This is the front end of a 180 mm square servo motor that drives gears running in grease. Toward the machine it centres in a 114.3 mm bore and is held by four M12 screws on a 200 mm circle, at the corners. Toward the motor it centres a frame of 155 mm bore, which four M8 tie screws pull against it; they lie at 79 × 42 mm from the axis, repeated every 90°. It carries the shaft's fixed ball bearing, 35 × 72 × 17, and in front of that a lip seal, 35 × 52 × 7. Peak torque is 88 N m and the bearing sees up to 0.8 kN across the shaft. Grease must not reach the windings or leak out at the joint. The robots take 600 a year.

Everything here has to share one axis, so both spigots and the bores belong in one solid piece. I mill it from 6061-T6 plate in two set-ups; the bearing and seal bores are all cut from the motor's side, in one holding.

The plate is 24 mm thick with a 4 mm spigot on each face, 32 mm in all. From the inside, the bearing takes 17 mm and the seal's bore 9 more. That leaves a 6 mm lip with a 38 mm hole, which keeps the seal from being pushed out. The spigots are 0.1 mm under their bores, so they slip in.

For the joint, a 3 mm O-ring lies in a groove from 119 to 127 mm, 2.4 mm deep. That is outside the machine's bore and inside the M12 holes, so the screws stay dry. The tie screws' threads are blind, 14 mm deep, and open no path for grease.

The part in CadQuery (millimetres):

```python
"""Large front shield."""

import cadquery as cq

LEAD = 0.8  # lead-in chamfer of seats, spigots and shaft ends
WIDE_PLAY = 0.1
SNUG = 0.012
CLEAR = {3: 3.4, 4: 4.5, 5: 5.5, 6: 6.6, 8: 9, 10: 11, 12: 13.5, 16: 17.5, 20: 22}  # clearance holes

side, corner, pcd, bolt, pilot, front = 180, 22, 200, 12, 114.3, 24
stator = 155
nose = (35, 72, 17)
seal = 52
tie, tie_at = 8, (79, 42)
o_ring = 120
MOTOR_SPIGOT = 4

x, y = tie_at
ties = [(x, y), (-y, x), (-x, -y), (y, -x)]


def groove_of(bore):
    """An O-ring's groove: inner and outer diameter, and depth."""
    return bore - 1, bore + 7, 2.4


groove_bore, groove_d, groove_depth = groove_of(o_ring)

outer_face = cq.Workplane("XY")
plate_top = cq.Workplane("XY", origin=(0, 0, front))
inside = cq.Workplane("XY", origin=(0, 0, front + MOTOR_SPIGOT))

# plate with a spigot on each side, and the bearing seat
shield = (
    cq.Workplane("XY")
    .box(side, side, front, centered=(True, True, False))
    .edges("|Z").fillet(corner)
    .copyWorkplane(outer_face)
    .circle((pilot - WIDE_PLAY) / 2).extrude(-MOTOR_SPIGOT)
    .copyWorkplane(plate_top)
    .circle((stator - WIDE_PLAY) / 2).extrude(MOTOR_SPIGOT)
    .copyWorkplane(inside)
    .circle((nose[1] - SNUG) / 2).cutBlind(-nose[2])
    .faces("<Z or >Z").edges().chamfer(LEAD)
)

# O-ring groove, seal bore and shaft passage
shield = (
    shield.copyWorkplane(outer_face)
    .circle(groove_d / 2).circle(groove_bore / 2).cutBlind(groove_depth)
    .copyWorkplane(inside)
    .circle(seal / 2).cutBlind(-(nose[2] + 9))
    .copyWorkplane(inside)
    .circle((nose[0] + 3) / 2).cutBlind(-(front + 2 * MOTOR_SPIGOT))
)

# motor bolts and tie rods
shield = (
    shield.copyWorkplane(plate_top)
    .polarArray(pcd / 2, 45, 360, 4)
    .circle(CLEAR[bolt] / 2).cutBlind(-front)
    .copyWorkplane(plate_top)
    .pushPoints(ties)
    .circle(tie / 2).cutBlind(-14)
)

result = shield
```
